The panel closes the front or back of a box that carries a robotic arm's test bench. Cables pass through the front one.

The datum is the middle of its outer face; y is up.

- It stands between two upright sides 260 mm apart. Their M6 screws enter its ends at y = ±100, 6 mm behind the outer face, and reach 11.5 mm in.
- From floor to bench plate there are 322 mm.
- On the front panel, a 200 mm connector strip is held by two M4 screws at (±90, −46). Its three connectors take up x = −54 to 61 at that height. Their cables, up to 7 mm thick, turn round inside and come out again above the strip.
- Fitters reach through it to floor bolts inside the box.
- It keeps the box square when the arm pushes sideways with 60 N.
- Four a year.

One large round port serves both the cables and the fitter's arm. At 176 mm it is still 150 mm wide at the height of the connectors, which reach 61 mm from the middle. It leaves 42 mm of plate at each side, plenty to keep the box square against 60 N.

The panel is 260 × 322 mm, milled from 12 mm 6061-T6 tooling plate. Twelve millimetres is about the least for M6 threads in the ends, where 3 mm of metal remains on each side of the screw. These threads are 14 mm deep and are drilled in a jig.

The outer face has a pocket 220 × 272 mm and 3 mm deep, in which the connector strip lies. Its 9 mm floor holds the two M4 threads. Two 17 mm and two 9 mm holes near the top are further ports.

Front and back are the same piece, so one program makes both.

The model, in FreeCAD:

```python
"""Box panel."""

import math
import FreeCAD as App
import Part
from FreeCAD import Vector

BENCH_H = 350  # floor to bench top
PITCH = {1.6: 0.35, 2: 0.4, 2.5: 0.45, 3: 0.5, 4: 0.7, 5: 0.8, 6: 1, 8: 1.25}  # ISO 261 coarse
TAP_DRILL = {1.6: 1.25, 2: 1.6, 2.5: 2.05, 3: 2.5, 4: 3.3, 5: 4.2, 6: 5, 8: 6.8}
DRILL_POINT = 140
PLATE = (300, 284, 28)
SIDE_T = 20
PANEL_T = 12
BOX_H = BENCH_H - PLATE[2]
BOX_X = PLATE[0] - 2 * SIDE_T
PANEL_SCREW_Z = 100
PANEL_POCKET, PANEL_PORT = (220, 272, 8, 3), 176  # width, height, corner, depth
PANEL_HOLES = ((-82, 106, 17), (82, 106, 17), (-41, 98, 9), (41, 98, 9))
SHELF_Z = -259
SHELF = (200, 34, 14)
SHELF_SCREW_X = 90


def tan(a):
    return math.tan(math.radians(a))


def through(x, y, d):
    return Part.makeCylinder(d / 2, PANEL_T, Vector(x, y, -PANEL_T))


def tapped(mouth, way, thread, depth):
    """The way points out of the face."""
    inward = way * -1
    pilot = TAP_DRILL[thread] / 2
    pilot_depth = depth + 2 * PITCH[thread]
    thread_hole = Part.makeCylinder(thread / 2, depth, mouth, inward)
    pilot_hole = Part.makeCylinder(pilot, pilot_depth, mouth, inward)
    point = Part.makeCone(pilot, 0, pilot / tan(DRILL_POINT / 2), mouth + inward * pilot_depth, inward)
    return thread_hole.multiFuse([pilot_hole, point]).removeSplitter()


RIGHT = Vector(1, 0, 0)
LEFT = Vector(-1, 0, 0)
BOX_MIDDLE = -PLATE[2] - BOX_H / 2
SOCKET_Y = -SHELF[1] + 10


def panel_holes():
    """The panel lies flat, outer face up: y is its height."""
    ports = [through(x, y, d) for x, y, d in PANEL_HOLES]
    connector_bracket_screws = [through(side * SHELF_SCREW_X, SHELF_Z - SOCKET_Y - BOX_MIDDLE, 4) for side in (-1, 1)]
    side_screws = [tapped(Vector(side * BOX_X / 2, y, -PANEL_T / 2), way, 6, 14)
                   for way, side in ((RIGHT, 1), (LEFT, -1)) for y in (-PANEL_SCREW_Z, PANEL_SCREW_Z)]
    return ports + connector_bracket_screws + side_screws


def make_box_panel():
    panel = Part.makeBox(BOX_X, BOX_H, PANEL_T, Vector(-BOX_X / 2, -BOX_H / 2, -PANEL_T))
    panel = panel.cut(through(0, 0, PANEL_PORT))

    width, height, corner, depth = PANEL_POCKET
    pocket = Part.makeBox(width, height, depth, Vector(-width / 2, -height / 2, -depth))
    upright = [e for e in pocket.Edges if e.BoundBox.ZLength > depth / 2]
    panel = panel.cut(pocket.makeFillet(corner, upright))

    for hole in panel_holes():
        panel = panel.cut(hole)
    return panel.removeSplitter()


result = make_box_panel()
Part.show(result)
```
